This is the walking surface of a sprint blade that visitors bounce on at events.

- It covers the underside of a foam sole. Measured from the sole's rear end, that face runs 188 mm at 908 mm radius, 11 mm straight, 79 mm at 103 mm radius and 12 mm straight to the toe, all curving upwards.
- The sole is 62 mm wide at its rear end, 82 mm at 41 mm, 84 mm at 87 mm, and 70 mm from 188 mm to the toe. Its toe corners have 10 mm radius.
- Landings put 2.0 kN through it, mostly near the tight curve.
- It must grip hall floors and damp grass when pushed forwards or backwards.
- It must follow the sole as the blade flexes.
- 40 a year, with no money for tooling.

The outsole has to grip and wear while the foam above it cushions, so it can be thin. I use 1.5 mm rubber sheet, which bends easily round the 103 mm curve. It is laser-cut flat and bent to the sole as it is glued on, so no mould is needed.

The outline follows the sole edge to edge, including the 10 mm toe corners, and leaves no lip to catch.

Twelve slots, each 48 mm across and 4 mm along, go right through at about 20 mm pitch. Their long edges lie square to the push, and they give water somewhere to go. They stop at least 11 mm short of the sides, so the sheet stays in one piece with a continuous band along each edge for handling and gluing.

The part in build123d (millimetres):

```python
"""Outsole, in its bent shape.

The origin is the top of the blade's root, on its rear face, which runs on as the blade's underside; x runs forward, y up and z across.
Places count along that face from the origin, and the sole's rear end is at 414. The legs are the blade's own: the sole's underside lies 8 mm outside them.
"""

import math
from build123d import *

BLADE_W = 70
ROOT_L = 82
TIP_R = 10
BLADE_LEGS = [ROOT_L, (32, -57), 65, (62, 80), (280, 30), (900, 12), 11, (95, 44), 12]
SOLE_FROM, SOLE_T, OUTSOLE_T = 414, 8, 1.5
SOLE_WIDTHS = [(SOLE_FROM, 62), (455, 82), (500, 84), (600, BLADE_W), (700, BLADE_W)]
TREADS, TREAD_FROM, TREAD_PITCH, TREAD_SIZE = 12, 450, 20, (4, 48)


class Track:
    """A line in the XY plane, of straights and tangent arcs (radius, degrees; left is positive). Offsets count to its left."""

    def __init__(self, start, heading, legs):
        self.legs, self.length, point = [], 0, Vector(start)
        for leg in legs:
            radius, turn = leg if isinstance(leg, tuple) else (0, 0)
            run = radius * math.radians(abs(turn)) if turn else leg
            self.legs.append((self.length, run, turn, point, heading))
            self.length += run
            point, heading = self.point(self.length), heading + turn

    def _leg(self, s):
        return next((leg for leg in reversed(self.legs) if s >= leg[0]), self.legs[0])

    def start(self, leg):
        return self.legs[leg][0]

    def heading(self, s):
        begin, run, turn, _, heading = self._leg(s)
        return heading + turn * (s - begin) / run

    def along(self, s):
        return Vector(1, 0).rotate(Axis.Z, self.heading(s))

    def left(self, s):
        return self.along(s).rotate(Axis.Z, 90)

    def point(self, s, offset=0):
        begin, run, turn, point, heading = self._leg(s)
        half = math.radians(turn * (s - begin) / run / 2)
        chord = (s - begin) * (math.sin(half) / half if half else 1)
        return point + Vector(chord, 0).rotate(Axis.Z, heading + math.degrees(half)) + self.left(s) * offset

    def plane(self, s, offset=0):
        return Plane(self.point(s, offset), x_dir=self.along(s), z_dir=self.left(s))

    def spans(self, s0, s1):
        cut = [(max(s0, begin), min(s1, begin + run), turn) for begin, run, turn, *_ in self.legs]
        return [span for span in cut if span[1] - span[0] > 1e-6]

    def developed(self, s, offset):
        """The length up to s, measured at that offset."""
        return s - offset * math.radians(self.heading(s) - self.heading(0))

    def edges(self, offset, s0, s1):
        ends = [([self.point(s, offset) for s in (a, (a + b) / 2, b)], turn) for a, b, turn in self.spans(s0, s1)]
        return [Edge.make_three_point_arc(*p) if turn else Edge.make_line(p[0], p[2]) for p, turn in ends]

    def band(self, low, high, s0=0, s1=None):
        s1 = self.length if s1 is None else s1
        ends = [Edge.make_line(self.point(s, low), self.point(s, high)) for s in (s0, s1)]
        return Face(Wire(self.edges(low, s0, s1) + self.edges(high, s0, s1) + ends))

    def sections(self, profile, offset, s0, s1, middle=lambda s: 0):
        """For each leg, the cross sections of a strip: profile(s) has x across the strip, and stands at that offset."""
        for a, b, turn in self.spans(s0, s1):
            count = max(round((b - a) / 6), round(abs(self.heading(b) - self.heading(a)) / 12), 3) if turn else max(round((b - a) / 12), 3)
            places = [a + (b - a) * k / count for k in range(count + 1)]
            yield [Plane(self.point(s, offset) + Vector(0, 0, middle(s)), x_dir=(0, 0, 1), z_dir=self.along(s)) * profile(s) for s in places]


def flat_strip(width, thick, corner=0):
    """The profile of a strip whose width changes along it."""
    def profile(s):
        face = Face.make_rect(width(s), thick)
        return face.fillet_2d(corner, face.vertices()) if corner else face
    return profile


def eased(rows):
    """A smooth run through (place, size) rows, level at each of them."""
    def size(s):
        (a, u), (b, v) = next((pair for pair in zip(rows, rows[1:]) if s <= pair[1][0]), rows[-2:])
        f = min(max((s - a) / (b - a), 0), 1)
        return u + (v - u) * f * f * (3 - 2 * f)
    return size


def round_end(plane, width, radius, depth=14):
    """Rounds the two corners of a strip that ends at the plane's origin and runs along its x."""
    with BuildSketch(plane, mode=Mode.PRIVATE) as corners:
        with Locations((-radius / 2 + 1, 0)):
            Rectangle(radius + 2, width + 4)
        with Locations((-width, 0)):
            RectangleRounded(2 * width, width, min(radius, width / 2 - 0.01), mode=Mode.SUBTRACT)
    return [Solid.extrude(face.moved(Pos(plane.z_dir * -depth / 2)), plane.z_dir * depth) for face in corners.sketch.faces()]


BLADE = Track((0, 0), -90, BLADE_LEGS)
TIP, TIP_REACH = BLADE.plane(BLADE.length), 4 * (SOLE_T + OUTSOLE_T)
TREAD_AT = [TREAD_FROM + k * TREAD_PITCH for k in range(TREADS)]
sole_width = eased(SOLE_WIDTHS)

with BuildPart() as outsole:
    for sections in BLADE.sections(flat_strip(sole_width, OUTSOLE_T), -SOLE_T - OUTSOLE_T / 2, SOLE_FROM, BLADE.length):
        loft(sections)
    add(round_end(TIP, BLADE_W, TIP_R, TIP_REACH), mode=Mode.SUBTRACT)
    with BuildSketch(*[BLADE.plane(s, -SOLE_T) for s in TREAD_AT]):
        SlotOverall(TREAD_SIZE[1], TREAD_SIZE[0], rotation=90)
    extrude(amount=2 * OUTSOLE_T, both=True, mode=Mode.SUBTRACT)

result = outsole.part
```
